This part closes the drive end of a servo motor and carries the motor on the machine. Distances run from the mounting face.

- Machine: 130 mm square face, four M8 screws on a 145 mm circle at 45 degrees, put in from behind with 16 mm washers; pilot 110 h7, 6 high.
- Shaft seal: 47 outside, 7 wide, outer face 6 in front.
- Shaft: 28 in the seal. Its circlip lies against the bearing's front and goes in from the front, before the seal; spread, it is about 40 across.
- Bearing: 62 outside, 16 wide, starting 4 behind. An 82 mm ring clamps it from behind with four M3 screws on a 71 mm circle, the first at 22.5 degrees.
- Housing: 120 H7 bore, starting 17 behind. Four M5 tie screws at (59.3, 35.6), seen from the front, and its quarter turns reach 10.8 past that joint.
- The windings start 25 behind.

The bearing brings 1,025 N radially and up to 433 N axially, preload included; the motor reacts 43 N m. It runs at up to 120 C, and the housing joint must be IP67. We need 10,000 a year.

At 10,000 a year, with pockets and ribs all round, this is a die casting in A380. Only the seats are turned, from 0.5 mm of stock.

The bearing bore is 15.8 mm deep for a 16 mm ring, so the ring stands 0.2 mm proud and the clamp bears on it, not on the hub. A web 4.5 mm thick joins hub and rim, and eight ribs, 3.6 mm thick at the root, stiffen it against the side load. Pockets in the mounting face leave 4 mm floors, so most of the rim cools evenly. The middle 21 mm of each side stays solid, about 8 mm thick, and cools last: the die needs cooling there, or the metal turns porous inside.

The ears are 12 mm thick. Behind them the corner channels lie 63.8 mm from the axis; the screws are at 72.5, which, less a 0.6 mm fillet, leaves just over 8 mm of flat for a washer of 8 mm radius.

A spigot 7 mm long, 0.01 under the housing's bore, centres the flange. Its groove leaves 1.2 mm for a 1.5 mm O-ring, a squeeze of a fifth. The tie screws' threads, 12.2 mm deep, lie outside the O-ring, so they open no leak.

CAD program (build123d, mm):

```python
"""Front flange. Die-cast drive-end shield; the origin is the middle of the mounting face."""

import math
from collections import namedtuple
from functools import cache
from build123d import *

PILOT_H = 6
EAR_T = 12
FRONT_SEAM = -17
SQUARE = 130
HALF = SQUARE / 2
CORNER_D = 165
BOLT_CIRCLE, BOLT_HOLE = 145, 9
PILOT_D = 110
CHANNEL = 42.3  # from the axis to the walls of a corner channel
CHANNEL_FOOT = HALF * math.sqrt(2) - CHANNEL
EAR_RELIEF, EAR_BLEND = 1.3, 1.2  # the channel's floor lies that much nearer the axis than HALF, so that an ISO 7089 M8 washer seats, and its edges are round
TIE_AT = (59.3, 35.6)
STOCK = 0.5
DRAFT_OUT, DRAFT_SIDE, DRAFT_IN = 1, 1.5, 3
LEAD_IN, CAST_R = 0.5, 0.6
SLIP = 0.01
SPIGOT_L = 7
SPIGOT_WALL = 3
RING_DEPTH = 1.2
RING_WIDTH = 2.1
RING_LAND = 1
FRONT_BORE = 120
Tap = namedtuple("Tap", "d pitch thread drilled")
DRILL_POINT = 140
TIE_TAP = Tap(5, 0.8, 12.2, 13.6)
RETAINER_TAP = Tap(3, 0.5, 8, 9)
Bearing = namedtuple("Bearing", "bore outside width shoulder land ball")
FRONT_BEARING = Bearing(30, 62, 16, 40.4, 52, 9.5)  # 6206-2RS C3, clamped
FRONT_BEARING_Z = -4
FRONT_SHOULDER = FRONT_BEARING_Z - FRONT_BEARING.width
SEAL_OD = 47
SEAL_W = 7
RETAINER_D = 82
RETAINER_CIRCLE = 71
RETAINER_NIP = 0.2  # the front outer ring stands that far out of its seat, so that the retainer bears on it
FRONT_HUB_R, FRONT_HUB_END, RETAINER_BOSS_R = 35, FRONT_SHOULDER + RETAINER_NIP, 3.4
WEB_BACK, RECESS_R = -4, (29, 50)
SEAL_STOP_R, RELIEF_R, RELIEF_Z = 21.5, 27.5, -2.5
RIBS, RIB_T = 8, 3.6
FACE_RIM, FACE_LAND_R, FACE_POCKET_SPAN, FACE_FLOOR = 2.8, 59.6, (10.5, 46.5), 4  # pockets in the mounting face
BOLT_BOSS_R, TIE_BOSS_R = 7.7, 4.6
UP, DOWN = (0, 0, 1), (0, 0, -1)


def turn(point, angle):
    c, s = math.cos(math.radians(angle)), math.sin(math.radians(angle))
    return (point[0] * c - point[1] * s, point[0] * s + point[1] * c, *point[2:])


def lean(height, angle):
    return height * math.tan(math.radians(angle))


def outline(corners, plane=Plane.XY):
    """A sketch through corners (x, y) or (x, y, radius)."""
    with BuildSketch(plane) as sketch:
        with BuildLine():
            FilletPolyline([c[:2] for c in corners], radius=[c[2] if len(c) > 2 else 0 for c in corners], close=True)
        make_face()
    return sketch.sketch


def section(corners):
    """Half a section through the axis, from corners (r, z)."""
    return outline(corners, Plane.XZ)


def ring(r0, r1, z0, z1):
    return section([(r0, z0), (r1, z0), (r1, z1), (r0, z1)])


def drafted(sketch, height, angle, way=UP):
    """The sketch extruded along way, its sides leaning in by the draft angle."""
    solids = []
    for face in sketch.faces():
        prism, foot = Solid.extrude(face, Vector(way) * height), Plane(face.center(), z_dir=way)
        solids.append(prism.draft([f for f in prism.faces() if abs(f.normal_at().dot(foot.z_dir)) < 0.5], foot, angle))
    return solids


def inside_corners(part, z=None):
    """The hollow edges of a casting, or those of them that lie at the height z."""
    sides = {}
    for face in part.faces():
        for edge in face.edges():
            sides.setdefault(edge, []).append(face.normal_at(edge @ 0.5))
    hollow = ShapeList(edge for edge, normals in sides.items() if normals[0].cross(normals[-1]).dot(edge % 0.5) < -0.3)
    return hollow if z is None else hollow.filter_by_position(Axis.Z, z - 0.01, z + 0.01)


@cache
def tapped(tap):
    """What drill and tap take out, from z = 0 down."""
    r, core = tap.d / 2, (tap.d - tap.pitch) / 2
    with BuildPart() as hole:
        revolve(section([(0, 0), (r, 0), (r, -tap.thread), (core, -tap.thread), (core, -tap.drilled), (0, -tap.drilled - lean(core, 90 - DRILL_POINT / 2))]), Axis.Z)
    return hole.part


@cache
def core_pin(drill, depth):
    """The tapered lead that is cast for a drilled hole, from z = 0 down."""
    r = (drill - STOCK) / 2
    with BuildPart() as pin:
        revolve(section([(0, 0), (r, 0), (r - lean(depth, 2), -depth), (0, -depth)]), Axis.Z)
    return pin.part


def from_behind(z):
    return Location((0, 0, z), (180, 0, 0))


def behind(spots, z):
    """Places on a face that looks to the rear."""
    return [Pos(x, y) * from_behind(z) for x, y in spots]


def spigot(d, z, way, length=SPIGOT_L):
    """The turned outline of a spigot from its end to its root at z; it points along way."""
    r, end = d / 2, z + way * length
    return [(r - LEAD_IN, end), (r, end - way * LEAD_IN), (r, z)]


def ring_groove(d, z, way):
    """An O-ring's groove in that spigot: floor, mouth, and its two flanks."""
    return d / 2 - RING_DEPTH, d / 2, z + way * RING_LAND, z + way * (RING_LAND + RING_WIDTH)


TIES = [turn(TIE_AT, 90 * k) for k in range(4)]
BOLTS = [turn((BOLT_CIRCLE / 2, 0), 45 + 90 * k) for k in range(4)]
RETAINER_SCREWS = [turn((RETAINER_CIRCLE / 2, 0), 180 / RIBS + 90 * k) for k in range(4)]
FLANGE_SPIGOT = [*spigot(FRONT_BORE - SLIP, FRONT_SEAM, -1), (CORNER_D / 2, FRONT_SEAM)]
FLANGE_RING_GROOVE = ring_groove(FRONT_BORE, FRONT_SEAM, -1)
FLANGE_BORE = [(RETAINER_D / 2, FRONT_HUB_END), (FRONT_BEARING.outside / 2 + LEAD_IN, FRONT_HUB_END), (FRONT_BEARING.outside / 2, FRONT_HUB_END + LEAD_IN), (FRONT_BEARING.outside / 2, FRONT_BEARING_Z),
               (RELIEF_R, FRONT_BEARING_Z), (RELIEF_R, RELIEF_Z), (SEAL_STOP_R, RELIEF_Z), (SEAL_STOP_R, STOCK + 1)]
FLANGE_PILOT = [(PILOT_D / 2 - LEAD_IN, PILOT_H), (PILOT_D / 2, PILOT_H - LEAD_IN), (PILOT_D / 2, 0), (CORNER_D / 2 + 1, 0)]
FLANGE_SEAL_BORE = [(SEAL_OD / 2 + LEAD_IN, PILOT_H), (SEAL_OD / 2, PILOT_H - 3 * LEAD_IN), (SEAL_OD / 2, PILOT_H - SEAL_W), (SEAL_STOP_R - 1, PILOT_H - SEAL_W)]


@cache
def face_pockets():
    """Two pockets beside a bolt keep the rim's walls even; they are shallower under the ear."""
    (start, end), rib = FACE_POCKET_SPAN, RIB_T / math.sqrt(2)
    beside_rib = [(start + rib, start), (HALF - FACE_RIM, start), (HALF - FACE_RIM, end), (end + rib, end)]
    blanks = [outline(beside_rib), outline([(y, x) for x, y in reversed(beside_rib)])]
    with BuildSketch(Plane.XY.offset(STOCK)) as sketch:
        add(blanks)
        Circle(FACE_LAND_R, mode=Mode.SUBTRACT)
        for spot, r in ((BOLTS[0], BOLT_BOSS_R), (TIE_AT, TIE_BOSS_R)):
            with Locations(spot):
                Circle(r, mode=Mode.SUBTRACT)
        fillet(sketch.vertices(), 1.2)
    with BuildSketch(Plane.XY.offset(FRONT_SEAM)) as ear:
        with Locations((CHANNEL - FACE_FLOOR, CHANNEL - FACE_FLOOR)):
            Rectangle(HALF, HALF, align=(Align.MIN, Align.MIN))
    with BuildPart() as pockets:
        add(drafted(sketch.sketch, STOCK - FRONT_SEAM - FACE_FLOOR, 2, DOWN))
        add(drafted(ear.sketch, FACE_FLOOR - EAR_T - FRONT_SEAM, DRAFT_IN), mode=Mode.SUBTRACT)
    return pockets.part


@cache
def flange_casting():
    seam, end, wall = FRONT_SEAM - STOCK, FRONT_SEAM - SPIGOT_L, FRONT_BORE / 2 - SPIGOT_WALL
    spigot_r, pilot_r, bore_r, seal_r = FRONT_BORE / 2 + STOCK, PILOT_D / 2 + STOCK, FRONT_BEARING.outside / 2 - STOCK, SEAL_OD / 2 - STOCK
    hub, foot = FRONT_HUB_END - STOCK, CHANNEL_FOOT - EAR_RELIEF * math.sqrt(2)
    channel = outline([(CHANNEL, foot, 3), (foot, CHANNEL, 3), (CORNER_D / 2, CHANNEL), (CHANNEL, CORNER_D / 2)], Plane.XY.offset(seam))
    with BuildPart() as flange:
        with BuildSketch(Plane.XY.offset(STOCK), mode=Mode.PRIVATE) as square:
            Rectangle(SQUARE, SQUARE)
            Circle(CORNER_D / 2, mode=Mode.INTERSECT)
        add(drafted(square.sketch, STOCK - seam, DRAFT_OUT, DOWN))
        with PolarLocations(0, 4):
            add(drafted(channel, -EAR_T - seam, DRAFT_SIDE), mode=Mode.SUBTRACT)
        fillet(flange.edges().filter_by(lambda e: seam + 1 < e.center().Z < -EAR_T - 1 and max(abs(e.center().X), abs(e.center().Y)) > HALF - 1), EAR_BLEND)
        with PolarLocations(0, 4):
            add(face_pockets(), mode=Mode.SUBTRACT)
        with Locations(*((x, y, STOCK) for x, y in BOLTS)):
            add(core_pin(BOLT_HOLE, EAR_T + STOCK), mode=Mode.SUBTRACT)
        with Locations(*behind(TIES, seam)):
            add(core_pin(TIE_TAP.d - TIE_TAP.pitch, 2 * TIE_TAP.d), mode=Mode.SUBTRACT)
        revolve(section([(0, STOCK), (pilot_r + 0.2, STOCK), (pilot_r, PILOT_H), (0, PILOT_H)]), Axis.Z)
        revolve(section([(0, seam), (spigot_r + 0.2, seam), (spigot_r, end), (wall - 5, end), (wall - 5, hub), (0, hub)]), Axis.Z)
        # a recess in the pilot and a ribbed pocket behind leave an even web
        revolve(section([(RECESS_R[0], PILOT_H), (RECESS_R[0] + 0.5, STOCK, 2), (RECESS_R[1] - 0.5, STOCK, 2), (RECESS_R[1], PILOT_H)]), Axis.Z, mode=Mode.SUBTRACT)
        revolve(section([(FRONT_HUB_R - 0.2, end), (FRONT_HUB_R + 1, WEB_BACK, 2), (wall - 0.6, WEB_BACK, 2), (wall, end)]), Axis.Z, mode=Mode.SUBTRACT)
        with BuildSketch(Plane.XY.offset(WEB_BACK + 1), mode=Mode.PRIVATE) as ribs:
            with PolarLocations((FRONT_HUB_R + wall) / 2, RIBS, 180 / RIBS):
                Rectangle(wall - FRONT_HUB_R + 3, RIB_T)
        add(drafted(ribs.sketch, WEB_BACK - FRONT_SEAM, 2, DOWN))
        with BuildSketch(Plane.XY.offset(hub), mode=Mode.PRIVATE) as bosses:  # for the retainer's screws
            with Locations(*RETAINER_SCREWS):
                Circle(RETAINER_BOSS_R)
        add(drafted(bosses.sketch, WEB_BACK + 1 - hub, -2))
        with Locations(*behind(RETAINER_SCREWS, hub)):
            add(core_pin(RETAINER_TAP.d - RETAINER_TAP.pitch, RETAINER_TAP.d), mode=Mode.SUBTRACT)
        revolve(section([(0, hub), (bore_r, hub), (bore_r - 0.5, FRONT_BEARING_Z - STOCK, 1), (RELIEF_R - STOCK, FRONT_BEARING_Z - STOCK), (RELIEF_R - STOCK - 0.2, RELIEF_Z - STOCK),
                         (SEAL_STOP_R - STOCK, RELIEF_Z - STOCK), (SEAL_STOP_R - STOCK - 0.2, STOCK), (seal_r - 0.3, STOCK, 0.8), (seal_r, PILOT_H), (0, PILOT_H)]), Axis.Z, mode=Mode.SUBTRACT)
        fillet(inside_corners(flange.part), CAST_R)
    return flange.part


behind_all = FRONT_SEAM - SPIGOT_L
with BuildPart() as flange:
    add(flange_casting())
    revolve(section([*FLANGE_SPIGOT, (CORNER_D / 2, behind_all)]), Axis.Z, mode=Mode.SUBTRACT)
    revolve(ring(*FLANGE_RING_GROOVE), Axis.Z, mode=Mode.SUBTRACT)
    revolve(section([(0, behind_all), (FLANGE_BORE[0][0], behind_all), *FLANGE_BORE, (0, FLANGE_BORE[-1][1])]), Axis.Z, mode=Mode.SUBTRACT)
    revolve(section([*FLANGE_PILOT, (FLANGE_PILOT[-1][0], PILOT_H)]), Axis.Z, mode=Mode.SUBTRACT)
    revolve(section([*FLANGE_SEAL_BORE, (FLANGE_SEAL_BORE[-1][0], PILOT_H)]), Axis.Z, mode=Mode.SUBTRACT)
    with Locations(*BOLTS):
        Hole(BOLT_HOLE / 2)
    with Locations(*behind(TIES, FRONT_SEAM)):
        add(tapped(TIE_TAP), mode=Mode.SUBTRACT)
    with Locations(*behind(RETAINER_SCREWS, FRONT_HUB_END)):
        add(tapped(RETAINER_TAP), mode=Mode.SUBTRACT)

result = flange.part
```
